A drone's folding arm is held open by a sprung strut, and this block is the strut's body: it turns on a 4 mm dowel, the datum, through a lug 8 mm wide, which reaches 9.1 mm from the datum toward the springs, and lies in a lever's channel 14.2 mm wide whose roof is 5.5 mm above the dowel's axis. A 3.95 mm rod on the strut's centre line ends 22 mm from the datum and slides 0.4 mm each way, while disc springs 8 mm across push on the block 32 mm from the datum with up to 600 N. A sprung button, 5.92 mm across, needs a seat 13 mm deep from one side, 15.5 mm from the datum; rod and button are grooved for 2 mm cross pins, the rod's 25.3 mm from the datum and 2.5 mm off its axis, the button's 7.5 mm below that side and 3.5 mm off its axis; 800 a year, used wet.

Three bores and a fork have to share 32 mm of length, so I mill the block from 6061 bar. It is 14 mm wide, 0.2 mm less than the channel, and 9.6 mm high, which leaves about 0.7 mm under the lever's roof at the dowel.

The fork is 8.2 mm wide and runs 11 mm past the dowel, so its floor clears the lug by 1.9 mm. Its two 2.9 mm cheeks take 600 N on the 4 mm dowel at 600 / (2 × 2.9 × 4) = 26 MPa. The dowel's hole is 4.1 mm, so that the link turns freely.

The button's 6 mm bore stops 1 mm short of the far side, and that floor carries its spring. The rod's 4 mm bore is 10.4 mm deep, just enough for its inward travel. The 2 mm pin holes break into the edges of both bores, so they are drilled first, in solid metal; afterwards the drill would wander into the open side.

The part in OpenSCAD (millimetres):

```openscad
// Lock link.

$fn = 96;
eps = 0.01;

LEAD_IN = 0.4;
DOWEL_D = 4;
CREST_W = 8;
SIDE_PLAY = 0.2;
LINK_W = 14;
LINK_R = 4.8;
LINK_FORK = 11;
LINK_END = 32;
ROD_D = 4;
ROD_PLAY = 0.05;
ROD_TIP = 22;
ROD_TRAVEL = 0.4;
BUTTON_X = 15.5;
BUTTON_D = 6;
BUTTON_PLAY = 0.08;
BUTTON_L = 13;
KEEPER_D = 2;
KEEPER_BITE = 0.5;
ROD_R = (ROD_D - ROD_PLAY) / 2;
BUTTON_R = (BUTTON_D - BUTTON_PLAY) / 2;
KEEPERS = [
    [25.3, ROD_R + KEEPER_D / 2 - KEEPER_BITE],
    [BUTTON_X + BUTTON_R + KEEPER_D / 2 - KEEPER_BITE, -0.5]
];
ROD_BORE_L = LINK_END - ROD_TIP + ROD_TRAVEL;

// A hole that goes down from the origin.
module drill(d, depth) {
    translate([0, 0, -depth])
        cylinder(d = d, h = depth + eps);
}

// The lead-in of a fork that opens at x, away from the origin.
module fork_mouth(x, width, height) {
    back = x - sign(x) * LEAD_IN;
    out = x + sign(x) * eps;
    wide = width / 2 + LEAD_IN;
    linear_extrude(height + 2 * eps, center = true)
        polygon([
            [out, wide], [x, wide], [back, width / 2],
            [back, -width / 2], [x, -wide], [out, -wide]
        ]);
}

module link_side() {
    circle(LINK_R);
    translate([0, -LINK_R])
        square([LINK_END, 2 * LINK_R]);
}

difference() {
    rotate([90, 0, 0])
        linear_extrude(LINK_W, center = true)
            link_side();

    translate([0, LINK_W / 2, 0])
        rotate([-90, 0, 0])
            drill(DOWEL_D + 0.1, LINK_W + eps);

    cube([2 * LINK_FORK, CREST_W + SIDE_PLAY, 2 * LINK_R + 2 * eps], center = true);
    fork_mouth(-LINK_R, CREST_W + SIDE_PLAY, 2 * LINK_R);

    translate([BUTTON_X, LINK_W / 2, 0])
        rotate([-90, 0, 0])
            drill(BUTTON_D, BUTTON_L);

    translate([LINK_END, 0, 0])
        rotate([0, 90, 0])
            drill(ROD_D, ROD_BORE_L);

    for (p = KEEPERS)
        translate([p[0], p[1], LINK_R])
            drill(KEEPER_D, 2 * LINK_R + eps);
}
```
